A 47 g indoor quadcopter rolls along walls and ceilings on two undriven wheels, which must also keep its propellers off flat surfaces; the propellers reach 59 mm from the axle's line, and the packaging allows 150 mm across. Each wheel turns on a fixed 1.5 mm rod, between a collar's flat face and a hard cap 3.4 mm across that starts 3.2 mm outboard of that face and ends at 6.5 mm; 0.4 mm of end play is wanted, and the propeller tips end 8.3 mm inboard of the same face. Full thrust presses each wheel to a wall with 0.35 N, 3 g is the most it may weigh, and 200,000 are made a year.

Every gram costs flight time, so this is an open web and not a disc. At 135 mm it stands 8.5 mm beyond the propellers, and in PA6 it comes to about 2.4 g. Nylon lets the thin members bend and recover; they should hold their shape up to about 1 N, well above 0.35 N.

Four spokes run straight to the rim and four fork at a radius of 38 mm. Twelve members then hold the 1.5 x 1.6 mm rim, and its longest free arc is 37 mm, against 52 mm with eight plain spokes. A square ties the spokes at half radius.

All members lie in one plane, where the mould parts. The hub runs on the rod with a 1.65 mm bore and on the cap with 3.55 mm, at its inner and outer ends. One stepped pin forms both, so they are in line. The bearing is about 5.5 mm long and limits tipping to 1.6°.

The part in CadQuery (millimetres):

```python
"""Wheel. The web lies in z = 0, and the sleeve points inward along +z."""

import math
import cadquery as cq

WHEEL_D = 135
AXLE_D = 1.5
RIM, SPOKE_D, BRACE_D = (1.5, 1.6), 1.4, 1.3
SQUARE_R, FORK_R, FORK_ANGLE = 34, 38, 16
WHEEL_HUB_R, WHEEL_HUB_OUT, WHEEL_CONE_L, WHEEL_SLEEVE_D, WHEEL_SLEEVE_L = 4.0, 1.0, 3.4, 3.5, 5
RUNNING_PLAY = 0.15
CAP_D = 3.4
CAP_SEAT = 2.2
WHEEL_BORE, WHEEL_CAP_BORE = AXLE_D + RUNNING_PLAY, CAP_D + RUNNING_PLAY


def turned(outline, rounds=()):
    """A piece of revolution from its (r, z) outline; rounds are (corner number, radius)."""
    piece = cq.Workplane("XZ").polyline(outline).close().revolve(360, (0, 0, 0), (0, 1, 0))
    for corner, radius in rounds:
        # a full circle has its centre on the axis
        piece = piece.edges(cq.selectors.NearestToPointSelector((0, 0, outline[corner][1]))).fillet(radius)
    return piece


def polar(radius, angle):
    return cq.Vector(radius * math.cos(math.radians(angle)), radius * math.sin(math.radians(angle)), 0)


def rod(a, b, d):
    return cq.Workplane(cq.Plane(a, (0, 0, 1), b - a)).circle(d / 2).extrude((b - a).Length)


def vee(a, corner, b):
    """A round brace from a to b, bent at the corner."""
    path = cq.Wire.makePolygon([a, corner, b]).fillet(0.9)
    return cq.Workplane(cq.Plane(a, (0, 0, 1), corner - a)).circle(BRACE_D / 2).sweep(path)


rim, root = WHEEL_D / 2 - RIM[0] / 2, WHEEL_HUB_R - 1.2
bore, seat = WHEEL_BORE / 2, WHEEL_CAP_BORE / 2
hub = [(seat + 0.2, -WHEEL_HUB_OUT), (WHEEL_HUB_R - 0.3, -WHEEL_HUB_OUT), (WHEEL_HUB_R, 0), (WHEEL_HUB_R - 0.2, 0.9),
       (WHEEL_SLEEVE_D / 2 + 0.05, WHEEL_CONE_L), (WHEEL_SLEEVE_D / 2, WHEEL_SLEEVE_L), (bore + 0.2, WHEEL_SLEEVE_L), (bore, WHEEL_SLEEVE_L - 0.3),
       (bore, CAP_SEAT), (seat, CAP_SEAT), (seat, 0.2 - WHEEL_HUB_OUT)]

rim_profile = cq.Sketch().push([(rim, 0)]).rect(*RIM).reset().vertices().fillet(0.6)
wheel = cq.Workplane("XZ").placeSketch(rim_profile).revolve(360, (0, 0, 0), (0, 1, 0))
for piece in (
    rod(polar(root, 0), polar(rim, 0), SPOKE_D),  # full spokes
    vee(polar(rim - 0.1, 45 - FORK_ANGLE), polar(FORK_R, 45), polar(rim - 0.1, 45 + FORK_ANGLE)),  # forks
    rod(polar(root, 45), polar(FORK_R + 0.4, 45), SPOKE_D),  # their stems
    vee(polar(SQUARE_R / math.sqrt(2), -45), polar(SQUARE_R, 0), polar(SQUARE_R / math.sqrt(2), 45)),  # the square
):
    for angle in (0, 90, 180, 270):
        wheel = wheel.union(piece.rotate((0, 0, 0), (0, 0, 1), angle))
wheel = wheel.union(turned(hub, [(4, 1.5)]))

result = wheel
```
